Each clamp bolt of a steriliser lid swings up into one of these and is tightened down on it. There are six on the lid's ring, so 3,600 a year.

Datum: the upright bolt's axis and the ring's top face.
- Ring: 446 mm across, 25 mm high below the datum. Its axis is 237 mm from the bolt's.
- Bolt: M12, swings in from outside, in a plane through the ring's axis. It should stop when upright.
- Washer under the nut: nickel silver, 28 mm across, 6 mm thick, its underside at the datum face. It turns with the nut.
- The nut's wire loop sweeps round from 10 mm above the datum.

The bolt pulls 6.4 kN at relief pressure and 9.5 kN in the test. A tightened bolt must not be able to slip outward. Nor may it when all six nuts are slackened slightly and steam lifts the lid after them. Five turns, 8.75 mm of lift, must free it. Outside the steam; wiped with ethanol.

A plain slotted block would let a slack bolt slide out under pressure, so the washer sits in a recess. The rim round its outer half is 2 mm high and follows the washer with 0.5 mm of clearance. After five turns the washer has risen 8.75 mm and passes well over it. The rim also stays below the nut's loop.

The recess and the outline call for milling; the block is then turned over and faced. It is 304, which welds to the ring, and the nickel silver washer turns on it without the galling of steel on like steel.

The slot is 13 mm wide, 0.5 mm clear of the bolt on each side. Its round end lies 6.05 mm behind the bolt's axis, so the bolt comes to rest there upright.

The block is 45 mm wide and 25 mm deep below the washer. Its back is hollowed to the ring's radius for a close weld. There the test load gives 9500 × 14 / (45 × 25² / 6) = 28 MPa.

CAD program (OpenSCAD, mm):

```openscad
// Fork.

$fn = 96;

RING_R = 223;
LID_H = 31;
NECK_H = 6;
BOLT_R = 237;
BOLT_D = 12;
LUG_T = 15;
LUG_GAP = 15;
FORK_SLOT = 13;
FORK_W = LUG_GAP + 2 * LUG_T;
FORK_H = LID_H - NECK_H;
FORK_OUT = 16;
FORK_LIP = 2;  // a rim round the washer keeps a tightened bolt in its fork
FORK_SEAT = 29;
TIP_R = 1.5;
eps = 0.01;

// slot along x, centred, with its length taken between the arc centres
module slot(length, d) {
    hull()
        for (x = [-length / 2, length / 2])
            translate([x, 0]) circle(d = d);
}

module outline() {
    difference() {
        // round the tips of the fork
        offset(r = TIP_R) offset(delta = -TIP_R)
            difference() {
                translate([FORK_OUT - 40, -FORK_W / 2]) square([40, FORK_W]);
                translate([20 - BOLT_D / 2 - 0.05, 0])
                    slot(40 - FORK_SLOT, FORK_SLOT);  // the bolt stands against its root
            }
        translate([-BOLT_R, 0]) circle(RING_R, $fn = 720);
    }
}

module fork() {
    difference() {
        translate([0, 0, -FORK_H])
            linear_extrude(FORK_H + FORK_LIP) outline();
        // washer seat
        linear_extrude(FORK_LIP + eps)
            translate([-FORK_SEAT / 2, 0]) slot(FORK_SEAT, FORK_SEAT);
    }
}

fork();
```
